Inside a robot's base, the cable loom from the arm ends in plugs that a fitter must reach through a rear opening. This part holds their sockets.

Datum: the axis of the loom's M40 fitting and the underside of the plate it is screwed to; x points to the rear, z up.
- Fitting: M40 thread; locknut 48 mm across flats, 7 mm high; loom Ø30 coming straight down
- Rear opening: y ±46, z −11 to −85
- It slides in from the rear, already hanging from its plate, through a slot in the base's back and 10 mm thick top, which ends at x −32 and in the top is only ±42 wide at x −31; below the top ±48 is free
- Snap-in sockets for 2 mm sheet: three 15 × 11 mm, one 12.4 × 5.1 mm; fingers need 16 mm above and below each plug
- Two M4 earth studs, with good contact
- Plugs are pushed in with up to 50 N
- 800 a year

The fitting's locknut can clamp the bracket as well, so it needs no screws. It is an angle of 2 mm 5052 sheet, lasered and bent once: a top flange with a 40.5 mm hole, and a face hanging 78 mm down.

The face stands 29 mm in front of the axis, 1.3 mm past the locknut's corners, and looks at the rear opening, so every plug goes straight in. Sockets sit at y ±33, beside the loom, in rows at z −34 and −64. The larger sockets are 19 mm apart, which leaves the 16 mm for a finger between their plugs. Their cutouts are 0.3 mm oversize.

The lower part is 92 mm wide. The top 14 mm narrows to 72 mm to pass the slot's corners. There, 50 N on a lower plug bends the sheet with 50 × 62 = 3,100 N mm, or 65 MPa, which 5052-H32 takes easily.

The sheet is tumbled and left bare, so the two earth studs make contact.

The model, in FreeCAD:

```python
"""Plug bracket. The fitting's locknut clamps its flange up against the plate. The loom's leads stay behind its face and those wired to the sockets in front, so that none passes an edge."""

import math

import FreeCAD as App
import Part
from FreeCAD import Vector

BUTTON_POLES = (4, 1, 2.5, 0)
SHEET_T, SHEET_R = 2, 2
FITTING_THREAD = 40
BRACKET_X, BRACKET_NECK, BRACKET_Y, BRACKET_SHOULDER, BRACKET_DROP = (28, -29), 36, 46, 14, 78
LEAD_Y, LEAD_ROWS = 33, (-34, -64)  # the sockets face the rear opening on both sides of the loom, with a finger's room over and under each plug
LEAD_SOCKETS = {"Elbow": (LEAD_Y, LEAD_ROWS[1]), "Lift": (-LEAD_Y, LEAD_ROWS[1]), "Roll": (-LEAD_Y, LEAD_ROWS[0]), "Button": (LEAD_Y, LEAD_ROWS[0])}
LEAD_POLES = {**{axis: (3, 2, 4.2, code) for code, axis in enumerate(("Elbow", "Lift", "Roll"))}, "Button": BUTTON_POLES}
LEAD_WALLS = (2.4, 2.6)
LEAD_PLAY = 0.3
BRACKET_EARTH, LOOM_EARTH = (0, LEAD_ROWS[1]), (18, LEAD_ROWS[0])  # a stud for its own earth lead, and one for the loom's
XY = App.Placement()
XZ = App.Placement(Vector(0, 0, 0), App.Rotation(Vector(1, 0, 0), 90))
YZ = App.Placement(Vector(0, 0, 0), App.Rotation(Vector(1, 1, 1), 120))


def bore(spots, z, d, depth, plane=XY):
    """Holes from the level z; a positive depth goes down, a negative one up."""
    return [
        Part.makeCylinder(d / 2, abs(depth), Vector(x, y, z), Vector(0, 0, -depth)).transformed(plane.toMatrix())
        for x, y in spots
    ]


def outline(corners):
    """A face from its corners (x, y), or (x, y, radius)."""
    points = [Vector(c[0], c[1], 0) for c in corners]
    bends = []
    for i, (x, y, *radius) in enumerate(corners):
        p = points[i]
        if radius:
            r = radius[0]
            back = (points[i - 1] - p).normalize()
            ahead = (points[(i + 1) % len(points)] - p).normalize()
            half_angle = back.getAngle(ahead) / 2
            reach = r / math.tan(half_angle)
            middle = p + (back + ahead).normalize() * (r / math.sin(half_angle) - r)
            bends.append((p + back * reach, middle, p + ahead * reach))
        else:
            bends.append((p,))
    edges = []
    for last, bend in zip([bends[-1]] + bends[:-1], bends):
        edges.append(Part.LineSegment(last[-1], bend[0]).toShape())
        if len(bend) == 3:
            edges.append(Part.Arc(*bend).toShape())
    return Part.Face(Part.Wire(edges))


def strip(path, t, r):
    """The side view of bent sheet, whose thickness lies left of the path."""
    points = [Vector(x, y, 0) for x, y in path]
    ways = [(b - a).normalize() for a, b in zip(points, points[1:])]
    lefts = [Vector(-w.y, w.x, 0) for w in ways]
    start, end = points[0] + lefts[0] * t, points[-1] + lefts[-1] * t
    near, far = [path[0]], [(start.x, start.y)]
    for p, a, b in zip(points[1:], lefts, lefts[1:]):
        turns_left = a.cross(b).z > 0
        q = p + (a + b) * (t / (1 + a.dot(b)))
        near.append((p.x, p.y, r + t * turns_left))
        far.append((q.x, q.y, r + t * (not turns_left)))
    return outline([*near, path[-1], (end.x, end.y), *far[::-1]]).transformed(XZ.toMatrix())


BRACKET_PATH = [(BRACKET_X[0], 0), (BRACKET_X[1] - SHEET_T, 0), (BRACKET_X[1] - SHEET_T, -BRACKET_DROP)]
BRACKET_FACE = App.Placement(Vector(BRACKET_X[1], 0, 0), YZ.Rotation)
BRACKET_SIDE = [(BRACKET_Y, -BRACKET_DROP, 4), (BRACKET_Y, -BRACKET_SHOULDER, 4), (BRACKET_NECK, -BRACKET_SHOULDER, 3)]


def lead_housing(poles, more=0):
    """Width and height of a lead's socket."""
    columns, rows, pitch, _ = poles
    return columns * pitch + LEAD_WALLS[0] + more, rows * pitch + LEAD_WALLS[1] + more


sheet = strip(BRACKET_PATH, SHEET_T, SHEET_R)
sheet.translate(Vector(0, -BRACKET_Y, 0))
bracket = sheet.extrude(Vector(0, 2 * BRACKET_Y, 0))

half = [*BRACKET_SIDE, (BRACKET_NECK, 0)]
front = outline([*half, *[(-y, *rest) for y, *rest in half[::-1]]]).transformed(YZ.toMatrix())
front.translate(Vector(-BRACKET_DROP, 0, 0))
bracket = bracket.common(front.extrude(Vector(2 * BRACKET_DROP, 0, 0)))

cuts = bore([(0, 0)], 0, FITTING_THREAD + 0.5, SHEET_T)
cuts += bore([BRACKET_EARTH, LOOM_EARTH], 0, 4, SHEET_T, BRACKET_FACE)
for name, (y, z) in LEAD_SOCKETS.items():
    width, height = lead_housing(LEAD_POLES[name], LEAD_PLAY)
    cuts.append(Part.makeBox(SHEET_T, width, height, Vector(BRACKET_X[1] - SHEET_T, y - width / 2, z - height / 2)))
bracket = bracket.cut(cuts).removeSplitter()

result = bracket
Part.show(result)
```
